- Joins two bars of a construction toy face to face; a child pushes it in and pulls it out by hand, many times.
- Datum: the plane where the bars meet. Each has an 8.00 mm hole; one that runs through is plain from 2.7 to 7.3 mm deep and opens to about 8.16 mm toward the mouth.
- Each mouth has a 45 degree countersink, 8.7 mm across and 0.27 mm deep (0.35 mm in a blind hole).
- Blind holes are plain from the countersink down; the shallowest is 7.2 mm deep.
- It must stop half way by itself, whichever end goes in first.
- Wanted grip: about 30 N in each bar.
- The bars are ABS, and wet in use.
- 600,000 a year.

Repeated fitting by hand calls for a springy, slippery material, so the peg is injection moulded in acetal.

It is 14 mm long: 7 mm a side, which clears the shallowest hole by 0.2 mm. An 8.5 mm collar at the waist, with 45 degree flanks, sits half in each countersink and stops the peg at the middle from either end.

A full press fit would make the force depend on every hundredth of a millimetre. The body is 7.92 mm, and only three ribs at 8.09 mm touch the hole. Between them the tube wall, about 1.2 mm thick, can bend. The 30 N is to be tested in both kinds of hole, as the ribs bear on about 6 mm of a blind one but only 5 mm of a through one.

The bore runs right through, so two pins can core it from both ends, and the walls stay thin enough for short cycles at 600,000 a year. Both ends have a 0.4 mm lead-in.

The part in CadQuery (millimetres):

```python
"""Peg. A tube open at both ends; the collar at its waist stops in the recess of either hole."""

import cadquery as cq

HOLE_D = 8
GRIP, GRIP_RIBS, GRIP_RIB_SPAN, STUD_CORE_D = 0.09, 3, 18, 7.92
STUD_D = HOLE_D + GRIP
STUD_BORE = 5.4
PEG_L, PEG_COLLAR_D, PEG_COLLAR_LAND = 14, 8.5, 0.16
LEAD_IN = 0.4


def turned(*points, angle=360):
    """Half a section, as (radius, z) corners, revolved about Z."""
    return cq.Workplane("XZ").polyline(points).close().revolve(angle, (0, 0, 0), (0, 1, 0))


def grip_ribs(*corners):
    """The peg's ribs, from half their section."""
    rib = turned(*corners, angle=GRIP_RIB_SPAN).rotate((0, 0, 0), (0, 0, 1), -GRIP_RIB_SPAN / 2)
    return [rib.rotate((0, 0, 0), (0, 0, 1), 90 + 360 * k / GRIP_RIBS) for k in range(GRIP_RIBS)]


r, crest, bore, end, collar = STUD_CORE_D / 2, STUD_D / 2, STUD_BORE / 2, PEG_L / 2, PEG_COLLAR_D / 2
half = [(collar, PEG_COLLAR_LAND / 2), (r, PEG_COLLAR_LAND / 2 + collar - r), (r, end - LEAD_IN), (r - LEAD_IN, end), (bore + 0.1, end)]
ribs = grip_ribs((r - 0.5, 0.1 - end), (crest, 0.7 - end), (crest, end - 0.7), (r - 0.5, end - 0.1))
part = turned(*[(x, -z) for x, z in half[::-1]], *half, (bore, 0))
for rib in ribs:
    part = part.union(rib)

result = part
```
